Design the part inside a drone's tail cone that collects the loads of tail, fin and pusher motor. Distances run forward from the shells' rear end, heights from their centreline.

- Shell: 1.2 mm wall, about 54 mm wide at 100 mm, 46 mm at the end.
- Tail rods: two of 8 mm, at 94 mm, rising 32° to each side and leaning 1.6° aft, from a point 7 mm off centre and 3 mm up. Each brings 4.7 N m.
- Fin rods: two of 6 mm, upright, at 60 and 111 mm, ending 22 mm up. Together they push up with 140 N in a tail-first landing.
- Motor carrier: 38 mm spigot, 10 mm long, under a 46 mm flange; four vents near its rim. Four radial M3 screws at 6 mm, 22.5° either side of vertical, above and below. Thrust 80 N, torque 2.6 N m.
- Cooling air and three 4.2 mm leads pass through. The leads leave downward at 19 mm through a grommet with an 18 mm flange.

Yearly need: 120.

Two pairs of rods and a round spigot meet at odd angles inside a tapering cone. One piece printed in PA12 powder holds them all true to each other. Machining it would mean many set-ups.

It is a liner 116.5 mm long with a 1.2 mm wall, bonded to the shells over its whole outside, so loads spread into thin skin. At the tail rods it thickens to a block 20 mm long. Each rod sits about 18 mm deep in it, and 4.7 N m presses on the socket with 6 × 4,700 / (8 × 18²) = 11 MPa. Two openings in the block, 32 × 17 mm and 16 mm round, pass leads and air.

Posts of 9 mm surround the fin rods and close above them, so a hard landing pushes on nylon as well as on glue.

At the rear an 11 mm deep ring takes the spigot with 0.1 mm of room all round. Powder printing can leave a bore 0.3 mm tight, so ring and sockets are tried with spigot and rods, and eased, before the block is bonded in. The flange bears on its end. Grooves keep 72% of the area of the carrier's vents open, the ring covers the rest, and a 19 mm hole clears the grommet.

The model, in CadQuery:

```python
"""Tail block. y runs aft, and the shells end at y = 840; z is the height from their centreline. The firewall is the motor carrier."""

import math
import cadquery as cq

BOND = 0.15  # glue line
DRAFT = 3
M3_HOLE = 3.4
BODY = cq.Location((0, 0, 182), (1, 0, 0), 3)
BODY_WALL = 1.2
BODY_ROWS = [  # y, half width, depth, height, fullness
    (-465, 9, 9, 9, 2), (-445, 38, 29, 35, 2.2), (-420, 56, 39, 54, 2.3), (-375, 75, 50, 77, 2.3), (-305, 91, 60, 97, 2.3),
    (-210, 99, 69, 109, 2.3), (-100, 100, 78, 111, 2.3), (0, 98, 85, 107, 2.3), (180, 88, 93, 95, 2.3), (300, 74, 84, 83, 2.3),
    (450, 53, 67, 67, 2.2), (560, 40, 48, 53, 2.1), (650, 32, 36, 42, 2.1), (740, 27, 28, 32, 2), (824, 23, 23, 23, 2), (840, 23, 23, 23, 2)]
NOSE, STERN = BODY_ROWS[0][0], BODY_ROWS[-1][0]
LINING = BODY_WALL + BOND  # where what is bonded inside the shell begins
LEAD_HOLE_Y = 821
FIREWALL_D = 38
FIREWALL_PROUD = 2.5
FIREWALL_FLANGE, FIREWALL_VENTS = (46, 2), (8, 36)  # the flange bears the thrust; the vents, with their circle, face those of the motor
FIREWALL_SCREW_IN, FIREWALL_SCREW_TURN = 8.5, 22.5  # two diameters of shell stay behind each screw; from upright, between vents and motor screws
TAIL_BLOCK_L, LINER_START, LINER_RING = 20, 724, 11  # the tail block runs on as a liner to the stern, and ends in a ring for the firewall
PRINT_WALL = 1.2
TAIL_RISE = 32
TAIL = cq.Location((0, 0, 220), (0, 1, 0), -TAIL_RISE)
ROD_D = 8
ROD_Y = 745
ROD_SPAN = (8, 218)
FIN_ROD_YS, FIN_ROD_D, FIN_ROD_ZS, FIN_POST = (729, 780), 6, (-78, 22), 9  # two carbon rods stand the fin in the tail block


def curve(points):
    return cq.Edge.makeSpline(points, parameters=list(range(len(points))))


def between(rows, at):
    """The row at a station, on curves that pass through the given rows and never overshoot them."""
    rates = [[(v - u) / (b[0] - a[0]) for u, v in zip(a, b)] for a, b in zip(rows, rows[1:])]
    slopes = [rates[0], *([2 * p * q / (p + q) if p * q > 0 else 0 for p, q in zip(a, b)] for a, b in zip(rates, rates[1:])), rates[-1]]
    k = min(max(sum(row[0] <= at for row in rows) - 1, 0), len(rows) - 2)
    h = rows[k + 1][0] - rows[k][0]
    t = (at - rows[k][0]) / h
    return [(1 + 2 * t) * (1 - t) ** 2 * a + t * (1 - t) ** 2 * h * p + t * t * (3 - 2 * t) * b + t * t * (t - 1) * h * q
            for a, b, p, q in zip(rows[k], rows[k + 1], slopes[k], slopes[k + 1])]


def body_row(y):
    _, *squares, fullness = between([(r[0], r[1] ** 2, r[2] ** 2, r[3] ** 2, r[4]) for r in BODY_ROWS], y)
    return (*(math.sqrt(max(v, 1)) for v in squares), fullness)


def body_point(y, turn, side):
    """A point of the fuselage's skin, turn radians round from the left seam, above (1) or below (-1) it."""
    half, depth, height, n = body_row(y)
    high = height if side > 0 else depth
    across, up = math.cos(turn), abs(math.sin(turn))
    reach = (abs(across) ** n + up ** n) ** (-1 / n)
    return cq.Vector((half - math.tan(math.radians(DRAFT)) * high * up * reach) * across * reach, y, side * high * up * reach)


def body_normal(y, turn, side):
    across = body_point(y, min(turn + 0.001, math.pi), side) - body_point(y, max(turn - 0.001, 0), side)
    return (body_point(y + 0.2, turn, side) - body_point(y - 0.2, turn, side)).cross(across).normalized() * side


def body_inside(y, turn, side, inset):
    """The point inset from the skin, in the same station."""
    normal = body_normal(y, turn, side)
    point = body_point(y, turn, side) - cq.Vector(normal.x, 0, normal.z) * (inset / (1 - normal.y ** 2))
    return cq.Vector(point.x, y, point.z if 0 < turn < math.pi else 0)


def body_arc(y, side, inset=0.0):
    return [body_inside(y, math.pi * k / 16, side, inset) for k in range(17)]


def body_stations(start=NOSE, end=STERN):
    """Stations that crowd toward nose and stern, where the skin turns fastest."""
    middle, reach = (NOSE + STERN) / 2 + 4, (STERN - NOSE) / 2 + 6
    first, last = (math.asin((y - middle) / reach) for y in (start, end))
    count = max(round((last - first) / 0.045), 6)
    return [middle + reach * math.sin(first + (last - first) * k / count) for k in range(count + 1)]


def body_solid(inset, start, end):
    sections = [(body_arc(y, 1, inset), body_arc(y, -1, inset)) for y in body_stations(start, end)]
    wires = [cq.Wire.assembleEdges([curve(upper), curve([upper[0], *lower[1:-1], upper[-1]])]) for upper, lower in sections]
    return cq.Workplane(obj=cq.Solid.makeLoft(wires))


def along(x, y=0, z=0):
    """A rib or a spanwise tube: its x is the chord, its z the span."""
    return cq.Location(cq.Plane((x, y, z), (0, 1, 0), (1, 0, 0)))


TAIL_IN_BODY = BODY.inverse * TAIL
FIREWALL_Y = STERN + FIREWALL_PROUD
FIREWALL_SCREW_Y = FIREWALL_Y - FIREWALL_SCREW_IN
FIN_ROD_L = FIN_ROD_ZS[1] - FIN_ROD_ZS[0]
RUBBER_GROMMET_OD = 18  # flange diameter

end = FIREWALL_Y - FIREWALL_FLANGE[1]
fin_rods = cq.Workplane("XY", origin=(0, 0, FIN_ROD_ZS[0])).pushPoints([(0, y) for y in FIN_ROD_YS])

# the room inside, less block and posts
room = (
    body_solid(LINING + PRINT_WALL, LINER_START - 1, end - LINER_RING)
    .cut(cq.Workplane("XY", origin=(0, ROD_Y, 0)).box(80, TAIL_BLOCK_L, 80))
    .cut(fin_rods.circle(FIN_POST / 2).extrude(2 * FIN_ROD_L))
)
core = body_solid(LINING, LINER_START, end).cut(room)
core = core.cut(fin_rods.circle(FIN_ROD_D / 2 + 0.1).extrude(FIN_ROD_L))

socket = cq.Workplane(obj=cq.Solid.makeCylinder(ROD_D / 2 + 0.1, 40).moved(TAIL_IN_BODY * along(ROD_SPAN[0] - 0.5, ROD_Y)))
core = core.cut(socket).cut(socket.mirror("YZ"))

# leads and air
block_plane = cq.Workplane("XZ", origin=(0, ROD_Y, 0))
core = core.cut(block_plane.center(0, -12).slot2D(32, 17).extrude(TAIL_BLOCK_L / 2 + 0.5, both=True))
core = core.cut(block_plane.center(0, 18).circle(8).extrude(TAIL_BLOCK_L / 2 + 0.5, both=True))

firewall = cq.Workplane("XZ", origin=(0, FIREWALL_Y, 0))
core = core.cut(firewall.circle(FIREWALL_D / 2 + 0.1).extrude(LINER_RING + 4))
core = core.cut(
    firewall.polarArray(FIREWALL_VENTS[1] / 2 - 2, 45, 360, 4)
    .circle(FIREWALL_VENTS[0] / 2)
    .extrude(LINER_RING + 2.5)
)
for turn in (-FIREWALL_SCREW_TURN, FIREWALL_SCREW_TURN):
    screws = (
        cq.Workplane("XY", origin=(0, FIREWALL_SCREW_Y, 0))
        .circle(M3_HOLE / 2)
        .extrude(30, both=True)
        .rotate((0, 0, 0), (0, 1, 0), turn)
    )
    core = core.cut(screws)
core = core.cut(cq.Workplane("XY", origin=(0, LEAD_HOLE_Y, 0)).circle(RUBBER_GROMMET_OD / 2 + 0.5).extrude(-30))

result = core
```
